One hundred of these sheets make the 50 mm core of a servo motor's rotor, so 300,000 are needed a year. Measured from the axis, the core presses on a 19.04 mm shaft seat that has one keyway, 3 mm wide with its floor at 8.1 mm, and it carries ten magnets at 36° spacing, each 8.8 mm wide with a flat base, 3 mm thick in the middle and rounded to an 18.3 mm outer radius. The core must bring 5 N m from magnets to shaft at up to 1,500 rpm, and give the magnets' flux its way back.

At 300,000 a year a progressive die is the obvious tool. The sheet is 0.5 mm electrical steel with bonding varnish, so a baked stack becomes one solid core.

Ten flats lie 15.3 mm from the axis, which puts the magnets' tops at 18.3 mm. Each flat is 8.9 mm wide, between nibs 0.7 mm high that place the magnets while their glue sets. Half of each magnet's flux, 4.4 mm wide, turns through 5.8 mm of steel below it.

The bore is 19.02 mm, 0.02 mm tight on the shaft. Torque does not rely on that grip: a 2.96 mm tab enters the keyway by 1.2 mm at its middle, and by 1.1 mm at its sides, where the round shaft falls away. Over the whole core, 5 N m at 8.9 mm is 562 N on 55 mm², or 10 MPa. The same tab lines up every sheet's flats.

The model, in CadQuery:

```python
"""Rotor lamination. The tab in its bore lines up the flats, and carries the torque into the shaft."""

from math import cos, radians, sin
import cadquery as cq

CORE_SEAT_R = 9.5
CORE_KEY = 3
CORE_KEY_PLAY = 0.04
TAB_R = 8.3
PRESS_TIGHT = 0.02
POLES = 10
SHEET = 0.5
ROTOR_FLAT_R = 15.3
MAGNET_WIDE = 8.8
NIB_HIGH = 0.7
ROTOR_BORE_R = CORE_SEAT_R + PRESS_TIGHT / 2
POLE_ANGLES = [k * 360 / POLES for k in range(POLES)]


def turned(x, y, degrees):
    a = radians(degrees)
    return x * cos(a) - y * sin(a), x * sin(a) + y * cos(a)


def rotor_corners():
    """Ten flats for the magnets, with a nib between each two."""
    edge = MAGNET_WIDE / 2 + 0.05
    flat = [(ROTOR_FLAT_R + NIB_HIGH, -edge), (ROTOR_FLAT_R, -edge), (ROTOR_FLAT_R, edge), (ROTOR_FLAT_R + NIB_HIGH, edge)]
    return [turned(x, y, a) for a in POLE_ANGLES for x, y in flat]


bore = cq.Workplane("XY").circle(ROTOR_BORE_R).extrude(SHEET)
tab = (
    cq.Workplane("XY", origin=(TAB_R, 0, 0))
    .box(CORE_KEY, CORE_KEY - CORE_KEY_PLAY, SHEET, centered=(False, True, False))
)

lamination = (
    cq.Workplane("XY")
    .polyline(rotor_corners())
    .close()
    .extrude(SHEET)
    .cut(bore)
    .union(tab)
)

result = lamination
```
